The whole gripper and its panel hang on this lug, and it also reports when the panel is set down, by dropping 4 mm as the rope goes slack.

Datum: the top face of the mast's cap, 8 mm thick with a 12.2 mm hole. The lug passes through it to a nut inside the mast. While hanging, the nut's top bears against the cap's underside. The nut has an M12 x 1 thread from 38 to 58 mm below the datum, and a 5 mm pin crosses nut and lug at 52 mm. Between cap and thread a spring of 13.5 mm inside diameter surrounds the lug. After 4 mm the lug must land on the cap. A box lid stands 4 mm above the datum, its edge 15 mm in front of the axis.

Above, an 8 mm wire link hooks on; it opens 12 mm. It can pull 1,991 N. Make 150 a year.

A turned C45 piece with a milled tongue covers all of it. The shank is 12 mm, free to slide in the cap's hole and inside the spring. It reaches 62 mm below the collar; nut and cap take up 58 mm, which leaves the 4 mm of drop. Then the collar lands on the cap. The collar is 28 mm across, so it passes the box lid's edge with 1 mm to spare.

The thread relief, 10.4 mm across, is the weakest loaded section: 1,991 N / 85 mm² = 23 MPa. The cross hole for the pin lies near the foot, below most of the loaded thread. It is 5.5 mm, so the 5 mm pin still passes when the holes don't quite line up.

The tongue is 8 mm thick to enter the link's 12 mm gap. Its 14 mm hole lets the wire swing, with 8 mm of steel above it. Zinc plating protects the piece.

The part in OpenSCAD (millimetres):

```openscad
// Lifting lug. The collar's underside is at the origin.

$fn = 96;
eps = 0.01;

M12_FINE_D = 12;
M12_FINE_CORE = 11;
RELIEF = 3;  // width of thread reliefs
LUG_T = 8;
LUG_HOLE = 14;
LUG_Z = 779;
MAST_TOP = 748;
MAST_CAP_T = 8;
SPRING_PIN_D = 5;
LUG_D = 28;
LUG_COLLAR = 3;
LUG_TOP = 15;
LUG_STROKE = 4;
LUG_COLLAR_Z = MAST_TOP + MAST_CAP_T + LUG_STROKE;
LUG_NUT_L = 50;
SPRING_L = 30;
LUG_NUT_Z = MAST_TOP - LUG_NUT_L;
SPRING_Z = MAST_TOP - SPRING_L;
TRIP_Z = LUG_NUT_Z + 6;

LUG_END = LUG_Z + LUG_TOP - LUG_COLLAR_Z;
LUG_FOOT = LUG_NUT_Z - LUG_COLLAR_Z;
LUG_THREAD_AT = SPRING_Z + 2 * RELIEF - LUG_COLLAR_Z;

// Outline of a threaded end, from its chamfered tip up to its relief at the shoulder.
function stud(d, core, shoulder, tip) =
    let (root = core / 2 - 0.3, edge = d / 2 - root)
    [
        [root, tip],
        [d / 2, tip + edge],
        [d / 2, shoulder - RELIEF],
        [root, shoulder - RELIEF],
        [root, shoulder]
    ];

LUG_OUTSIDE = concat(
    stud(M12_FINE_D, M12_FINE_CORE, LUG_THREAD_AT, LUG_FOOT),
    [
        [M12_FINE_D / 2, LUG_THREAD_AT],
        [M12_FINE_D / 2, 0],
        [LUG_D / 2, 0],
        [LUG_D / 2, LUG_END - 6],
        [LUG_D / 2 - 6, LUG_END]
    ]
);

module lug() {
    difference() {
        rotate_extrude()
            polygon(concat([[0, LUG_FOOT]], LUG_OUTSIDE, [[0, LUG_END]]));

        // flats of the lug, above the collar
        for (s = [-1, 1])
            translate([s * (LUG_T + LUG_D) / 2, 0, (LUG_COLLAR + LUG_END + 1) / 2])
                cube([LUG_D, LUG_D + 2, LUG_END + 1 - LUG_COLLAR], center = true);

        // eye
        translate([0, 0, LUG_Z - LUG_COLLAR_Z])
            rotate([0, 90, 0])
                cylinder(d = LUG_HOLE, h = LUG_T + 2 * eps, center = true);

        // spring pin hole: it meets the nut's hole every half turn
        translate([0, 0, TRIP_Z - LUG_COLLAR_Z])
            rotate([90, 0, 0])
                cylinder(d = SPRING_PIN_D + 0.5, h = M12_FINE_D + 1, center = true);
    }
}

lug();
```
